This part closes the front of a 465 W servo motor, holds its front bearing and seal, and bolts it to the machine. Lengths run rearward from the mounting face; angles are seen from behind.

- Machine: 38.1 mm pilot, 2 mm high; M5 bolts on a 47.14 mm square.
- Shaft seal: 25 mm outside, from −2 to 3 mm.
- Bearing: 28 mm outside, from 6 to 13 mm, its ring 6.88 to 7 mm wide. A flat plate clamps it from behind with three M3 screws on a 36 mm circle, the first at 0°; its ears reach radius 23 mm.
- A 21.5 mm circlip turns just in front of the bearing.
- Stator housing: joint at 5 mm, 51 mm bore, four M3 threads on a 60 mm circle from 59°, a 2.5 mm dowel at radius 30 mm and 31°, and a 1.5 mm O-ring.

The bearing brings 123 N radially, and up to 192 N axially when a packed motor is dropped. IP65, 100 °C, 10,000 a year.

Pilot, seal, bearing and spigot must share the shaft's axis, and most of the rest is plain metal. So I die-cast it in A380 and turn only the pilot, faces, seal bore, bearing seat and spigot.

A wall with a 23 mm hole separates seal from bearing, gives the bearing its shoulder and clears the circlip. Behind the bearing a step 42 mm across is cut 0.4 mm deep. The plate's ears rest outside it and bridge to the ring, which stands 0.28 to 0.4 mm proud, so even the narrowest ring is clamped.

The spigot is 50.96 mm across and 8 mm long. Its groove leaves the O-ring 1.15 mm and so squeezes it by 23%. Pockets lighten the space between hub and spigot. Three ribs 6 mm wide cross them, take the plate's screws and tie the hub to the spigot. They matter, because under the cast arcs round the pilot the web is only 1.6 mm thick.

The M3 heads sink 3.1 mm, below the mounting face.

CAD program (FreeCAD, mm):

```python
"""Front bell."""

import math
import FreeCAD as App
import Part
from FreeCAD import Vector

FRAME = 59.5  # across the flange
HALF = FRAME / 2
STOCK = 0.5  # on cast faces that are machined
CORE_DRAFT = 2  # inside
CAST_R, ROOT_R = 2, 0.8  # inside corners along the pull, and at the floor of a pocket
LEAD_IN = 0.5
SPIGOT_L = 4.5  # where no length is given; this part's spigot is given 8
SPIGOT_WALL = 2.5
SPIGOT_PLAY = 0.04
GLAND_W, GLAND_DEPTH = 2, 1.15  # O-ring groove, 23% squeeze
GLAND_FROM = 1.2  # from the joint face
DOWEL_FREE = 2.53
M3, M3_CLEAR, M3_PITCH = 3, 3.4, 0.5
M3_COUNTERBORE, M3_SUNK = 6.2, 3.1
DRILL_PAST = 1.5  # beyond a blind thread
DOWEL_DRILL, DOWEL_ROOM = 2.35, 0.6  # a dowel's hole is reamed so far past its end, and drilled as far again
FLANGE_T = 5
FLANGE_CORNER = 3
FLANGE_DRAFT = 2
MOUNT_PITCH, MOUNT_D = 47.14, 5.4  # NEMA 23
PILOT_D, PILOT_H = 38.1, 2  # NEMA 23
PILOT_STOCK = 0.3
RELIEF_D = 43.7  # three cast arcs round the pilot
RELIEF_DEPTH = 2.2
RELIEF_DRAFT = 5
BRIDGE_W = 3
EJECTOR_D, EJECTOR_CIRCLE, EJECTOR_DEPTH = 4, 32, 0.3
FRONT_SCREW_CIRCLE, FRONT_SCREW_ANGLE = 60, 59
FRONT_DOWEL_ANGLE, FRONT_DOWEL_IN = 31, 2.5
FRONT_REGISTER = 51
SEAL_OD = 25
SEAL_W = 5
SEAL_LIP_D = 23  # the wall between seal and bearing
FRONT_BEARING = (15, 28, 7)  # 6902
FRONT_BEARING_Z = 6
FRONT_HUB_D, FRONT_WEB = 32.5, 3.8
KEEPER_CIRCLE, KEEPER_BOSS_W, KEEPER_TAP = 36, 6, 7.5
KEEPER_STEP_D, KEEPER_STEP = 42, 0.4  # each ear bridges this step from its heel to the outer ring, and clamps a ring of any width from 6.88 to 7
KEEPER_Z = FRONT_BEARING_Z + FRONT_BEARING[2]

ORIGIN, Z_AXIS = Vector(0, 0, 0), Vector(0, 0, 1)


def tan(degrees):
    return math.tan(math.radians(degrees))


def polar(radius, degrees):
    return radius * math.cos(math.radians(degrees)), radius * math.sin(math.radians(degrees))


def circle_of(diameter, count, first=0):
    return [polar(diameter / 2, first + 360 * k / count) for k in range(count)]


def square_of(x, y):
    return [(x, y), (-x, y), (-x, -y), (x, -y)]


MOUNT_HOLES = square_of(MOUNT_PITCH / 2, MOUNT_PITCH / 2)
FRONT_SCREWS = circle_of(FRONT_SCREW_CIRCLE, 4, FRONT_SCREW_ANGLE)
FRONT_DOWEL = polar(FRONT_SCREW_CIRCLE / 2, FRONT_DOWEL_ANGLE)
KEEPER_SCREWS = circle_of(KEEPER_CIRCLE, 3)


def upright_face(points):
    """A face in the XZ plane, from its outline of (radius, z)."""
    corners = [Vector(r, 0, z) for r, z in points]
    return Part.Face(Part.makePolygon(corners + corners[:1]))


def turned(points):
    """Revolves an outline of (radius, z) about Z."""
    return upright_face(points).revolve(ORIGIN, Z_AXIS, 360)


def blind_holes(z, places, d, depth, drill=None):
    """Holes down from z. A tapped one is drawn at its major diameter, with the tap drill's hole beyond."""
    holes = [Part.makeCylinder(d / 2, depth, Vector(x, y, z - depth)) for x, y in places]
    if drill:
        deep = depth + DRILL_PAST
        holes += [Part.makeCylinder(drill / 2, deep, Vector(x, y, z - deep)) for x, y in places]
    return holes


def dowel_holes(z, places, d, dowel_in):
    return blind_holes(z, places, d, dowel_in + DOWEL_ROOM) + blind_holes(z, places, DOWEL_DRILL, dowel_in + 2 * DOWEL_ROOM)


def spigot_outline(register, face, way, long=SPIGOT_L):
    """Radius and z along a bell's spigot, from its joint face to its end."""
    r, floor = (register - SPIGOT_PLAY) / 2, register / 2 - GLAND_DEPTH
    steps = [(r, 0), (r, GLAND_FROM), (floor, GLAND_FROM), (floor, GLAND_FROM + GLAND_W), (r, GLAND_FROM + GLAND_W), (r, long - LEAD_IN), (r - LEAD_IN, long)]
    return [(radius, face + way * z) for radius, z in steps]


def cored(mouth, floor, angle):
    """The steel that forms a pocket from its mouth to its floor: drafted, and rounded at its tip."""
    # the pocket's corners are rounded about a, b, c and d
    outer = FRONT_REGISTER / 2 - SPIGOT_WALL - CAST_R
    inner = FRONT_HUB_D / 2 + CAST_R
    outer_angle, inner_angle = [math.degrees(math.asin((KEEPER_BOSS_W / 2 + CAST_R) / r)) for r in (outer, inner)]
    a, b = [Vector(*polar(outer, t), floor) for t in (outer_angle, 120 - outer_angle)]
    c, d = [Vector(*polar(inner, t), floor) for t in (120 - inner_angle, inner_angle)]
    middle = Part.Face(Part.Wire([
        Part.Arc(a, Vector(*polar(outer, 60), floor), b).toShape(),
        Part.LineSegment(b, c).toShape(),
        Part.Arc(c, Vector(*polar(inner, 60), floor), d).toShape(),
        Part.LineSegment(d, a).toShape(),
    ])).extrude(Vector(0, 0, mouth - floor))

    # the drafted border, section by section round the middle
    tip = CAST_R - (mouth - floor) * tan(angle)
    section = upright_face([(outer, floor), (outer + tip, floor), (outer + CAST_R, mouth), (outer, mouth)])
    section = section.rotated(ORIGIN, Z_AXIS, outer_angle)
    border = []
    for v, turn in [
        (ORIGIN, 120 - 2 * outer_angle),
        (b, 90 + outer_angle),
        (c - b, None),  # straight
        (c, 90 - inner_angle),
        (ORIGIN, 2 * inner_angle - 120),
        (d, 90 - inner_angle),
        (a - d, None),  # straight
        (a, 90 + outer_angle),
    ]:
        if turn is None:
            border.append(section.extrude(v))
            section = section.translated(v)
        else:
            border.append(section.revolve(v, Z_AXIS, turn))
            section = section.rotated(v, Z_AXIS, turn)

    steel = middle.multiFuse(border).removeSplitter()
    return steel.makeFillet(ROOT_R, [e for e in steel.Edges if e.BoundBox.ZMax < floor + 0.01])


def flange_outline(inset):
    half, flat = HALF - inset, HALF - FLANGE_CORNER - inset * tan(22.5)
    right = [(flat, -half), (half, -flat), (half, flat), (flat, half)]
    return right + [(-x, y) for x, y in reversed(right)]


def front_bell_casting():
    back, hub_end = FLANGE_T + STOCK, KEEPER_Z + STOCK
    seal_r, lip_r, seat_r = SEAL_OD / 2 - STOCK, SEAL_LIP_D / 2 - STOCK, FRONT_BEARING[1] / 2 - STOCK
    pilot_r, spigot_r, lean = PILOT_D / 2 + PILOT_STOCK, FRONT_REGISTER / 2 + PILOT_STOCK, tan(RELIEF_DRAFT)

    outlines = []
    for z in (-STOCK, back):
        corners = [Vector(x, y, z) for x, y in flange_outline(z * tan(FLANGE_DRAFT))]
        outlines.append(Part.makePolygon(corners + corners[:1]))
    bell = Part.makeLoft(outlines, True, True)

    # round the pilot, less its three bridges
    relief = turned([(pilot_r - STOCK * lean, -STOCK), (RELIEF_D / 2 + STOCK * lean, -STOCK), (RELIEF_D / 2 - RELIEF_DEPTH * lean, RELIEF_DEPTH), (pilot_r + RELIEF_DEPTH * lean, RELIEF_DEPTH)])
    relief = relief.makeFillet(ROOT_R, [e for e in relief.Edges if e.BoundBox.ZMin > RELIEF_DEPTH - 0.01])
    bridge = Part.makeBox(4 * BRIDGE_W, BRIDGE_W, 4 * RELIEF_DEPTH, Vector(RELIEF_D / 2 - 2 * BRIDGE_W, -BRIDGE_W / 2, -2 * RELIEF_DEPTH))
    relief = relief.cut([bridge.rotated(ORIGIN, Z_AXIS, 120 * k) for k in range(3)])
    bell = bell.cut(relief)

    pilot = turned([(0, -PILOT_H), (pilot_r - PILOT_H * lean, -PILOT_H), (pilot_r - STOCK * lean, -STOCK), (0, -STOCK)])
    bell = bell.fuse(pilot).removeSplitter()
    bell = bell.cut([Part.makeCylinder(EJECTOR_D / 2, EJECTOR_DEPTH, Vector(x, y, -PILOT_H)) for x, y in circle_of(EJECTOR_CIRCLE, 4)])
    hub = turned([(0, back), (spigot_r + (hub_end - back) * tan(CORE_DRAFT), back), (spigot_r, hub_end), (0, hub_end)])
    bell = bell.fuse(hub).removeSplitter()

    # between hub and spigot, parted by the keeper's three bosses
    pocket = cored(hub_end, FRONT_WEB, 2 * CORE_DRAFT)
    bell = bell.cut([pocket.rotated(ORIGIN, Z_AXIS, 120 * k) for k in range(3)])

    core = tan(CORE_DRAFT)
    bore = turned([(0, -PILOT_H), (seal_r + SEAL_W * core, -PILOT_H), (seal_r, SEAL_W - PILOT_H - STOCK), (lip_r, SEAL_W - PILOT_H - STOCK), (lip_r + 4 * core, FRONT_BEARING_Z + STOCK),
                   (seat_r, FRONT_BEARING_Z + STOCK), (seat_r + FRONT_BEARING[2] * core, hub_end), (0, hub_end)])
    return bell.cut(bore)


FRONT_BELL_FACE = [(PILOT_D / 2 - LEAD_IN, -PILOT_H), (PILOT_D / 2, LEAD_IN - PILOT_H), (PILOT_D / 2, 0)]
FRONT_BELL_SPIGOT = spigot_outline(FRONT_REGISTER, FLANGE_T, 1, KEEPER_Z - FLANGE_T)
FRONT_BELL_SEAL = [(SEAL_OD / 2 + 0.2, -PILOT_H), (SEAL_OD / 2, LEAD_IN - PILOT_H), (SEAL_OD / 2, SEAL_W - PILOT_H), (SEAL_LIP_D / 2, SEAL_W - PILOT_H)]
FRONT_BELL_SEAT = [(KEEPER_STEP_D / 2, KEEPER_Z), (KEEPER_STEP_D / 2, KEEPER_Z - KEEPER_STEP), (FRONT_BEARING[1] / 2 + LEAD_IN, KEEPER_Z - KEEPER_STEP),
                   (FRONT_BEARING[1] / 2, KEEPER_Z - KEEPER_STEP - LEAD_IN), (FRONT_BEARING[1] / 2, FRONT_BEARING_Z), (SEAL_LIP_D / 2, FRONT_BEARING_Z)]

bell = front_bell_casting()
bell = bell.cut(turned([*FRONT_BELL_FACE, (FRAME, 0), (FRAME, -PILOT_H)]))
bell = bell.cut(turned([(FRAME, FLANGE_T), *FRONT_BELL_SPIGOT, (0, KEEPER_Z), (0, FRAME), (FRAME, FRAME)]))
bell = bell.cut(turned([(0, -PILOT_H), *FRONT_BELL_SEAL, *reversed(FRONT_BELL_SEAT), (0, KEEPER_Z)]))

holes = [Part.makeCylinder(MOUNT_D / 2, FLANGE_T, Vector(x, y, 0)) for x, y in MOUNT_HOLES]
for x, y in FRONT_SCREWS:
    holes.append(Part.makeCylinder(M3_CLEAR / 2, FLANGE_T, Vector(x, y, 0)))
    holes.append(Part.makeCylinder(M3_COUNTERBORE / 2, M3_SUNK, Vector(x, y, 0)))
holes += blind_holes(KEEPER_Z, KEEPER_SCREWS, M3, KEEPER_TAP, M3 - M3_PITCH)
holes += dowel_holes(FLANGE_T, [FRONT_DOWEL], DOWEL_FREE, FRONT_DOWEL_IN)

result = bell.cut(holes).removeSplitter()
Part.show(result)
```
